Shoes must not get against the right front wheel of our pod cart from the side. Please design the guard; we need 40 a year.

Measure from the leg's front end (y = 0, forward negative), its centre line (x = 0, outboard positive) and the floor (z = 0). The leg is 30 mm wide and stands between z = 30 and 90. The wheel is 75 mm in diameter with its centre at y = -70, and its axle nut reaches out to x = 12.

A mounting plate lies on the leg with its top at z = 100. It has M6 threads at x = 0, y = 70 and 137, and its outer edge is at x = 12.5 behind y = 38. Ahead of that it widens to x = 18.5, with its underside at z = 90.

A shoe may push inward with 50 N at the guard's front end and must not press it onto the axle nut. The cart is wiped down in a cleanroom.

The guard has to stand outside the axle nut, yet add little to the cart's width. A 2 mm sheet lying flat against the leg's outer side does both: its inner face is at x = 15, 3 mm clear of the nut.

It runs from 110 mm ahead of the leg's end to 187 mm behind it, and from z = 30 to 88, so it passes 2 mm under the wide front of the mounting plate. From y = 43 to 154 a strip continues upward and bends over the plate, with two 6.6 mm holes for the M6 screws. That needs only one bend.

With 50 N at the front end, the 58 mm high sheet sees 50 x 110 / 38.7 = 142 MPa and gives a little over 2 mm at the nut, less than the 3 mm gap. Stainless steel 304 stands that stress and the wiping. The blank is laser cut with rounded corners and tumbled, because people brush past it.

The wheel sets the guard's length: its front is at y = -107.5, and the guard reaches 2.5 mm past it. A guard that ended at y = -97 would bend less, but would leave 10.5 mm of the tyre open to a shoe from the side.

The model, in build123d:

```python
"""Right leg guard. Its origin lies on the leg's centre line, on the floor, 410 behind the leg's front end."""

from build123d import *

CLEARANCE = {3: 3.4, 4: 4.5, 5: 5.5, 6: 6.6, 8: 9, 10: 11}
BACK = (0, 1, 0)
DOWN = (0, 0, -1)
STANDING = (Align.CENTER, Align.CENTER, Align.MIN)
SIDES = (1, -1)


def grid(us, vs):
    return [(u, v) for u in us for v in vs]


TUBE_W = 30
TUBE_H = 60
FRAME_Z, FRAME_TOP = 60, 90  # middle and top of the tubes
WHEEL_PLATE_T = 10
GUARD_T, GUARD_FRONT, GUARD_REAR, GUARD_FLANGE_Y = 2, -520, -223, (-367, -256)  # the front end is 2.5 ahead of the tyre
GUARD_SCREWS_Y = (-340, -273)


def at_z(z, points):
    return [(x, y, z) for x, y in points]


def side_view(x):
    """Sketch plane for (y, z)."""
    return Plane.YZ.offset(x)


def front_view(y):
    """Sketch plane for (x, z)."""
    return Plane.XZ.offset(-y)


def along(points, way, start=0):
    return Locations(*[Plane(Vector(p) + Vector(way) * start, z_dir=way) for p in points])


def boss(points, way, d, length, start=0, mode=Mode.ADD):
    with along(points, way, start):
        Cylinder(d / 2, length, align=STANDING, mode=mode)


def drilled(points, way, d, depth, start=0):
    boss(points, way, d, depth, start, Mode.SUBTRACT)


def outline(plane, corners):
    """A closed sketch through corners (u, v) or (u, v, radius)."""
    with BuildSketch() as flat:
        with BuildLine():
            Polyline(*[c[:2] for c in corners], close=True)
        make_face()
        for c in corners:
            if len(c) == 3:
                fillet(flat.vertices().sort_by_distance((*c[:2], 0))[0], c[2])
    return plane * flat.sketch


def folded(plane, path, t):
    """The section of a sheet t thick whose middle follows path, bent to an inside radius of t."""
    path = [Vector(p) for p in path]
    runs = [(b - a).normalized() for a, b in zip(path, path[1:])]
    sides = []
    for side in SIDES:
        corners = []
        for point, before, after in zip(path, [runs[0], *runs], [*runs, runs[-1]]):
            mitre = Vector(0, 0, side).cross(before + after) * (t / 2 / (1 + before.dot(after)))
            turn = side * before.cross(after).Z
            corners.append((*tuple(point + mitre)[:2], *([] if abs(turn) < 1e-6 else [t if turn > 0 else 2 * t])))
        sides += corners[::side]
    return outline(plane, sides)


x, top = TUBE_W / 2 + GUARD_T / 2, FRAME_TOP + WHEEL_PLATE_T + GUARD_T / 2
low = FRAME_TOP - TUBE_H
with BuildPart() as guard:
    extrude(outline(side_view(x), [(GUARD_FRONT, low, 4), (GUARD_REAR, low, 2), (GUARD_REAR, FRAME_TOP - 2, 2), (GUARD_FRONT, FRAME_TOP - 2, 2)]),
            GUARD_T / 2, both=True)
    extrude(folded(front_view(GUARD_FLANGE_Y[0]), [(x, FRAME_Z), (x, top), (-13, top)], GUARD_T), GUARD_FLANGE_Y[1] - GUARD_FLANGE_Y[0], BACK)
    drilled(at_z(top + GUARD_T / 2, grid([0], GUARD_SCREWS_Y)), DOWN, CLEARANCE[6], GUARD_T)

result = guard.part
```
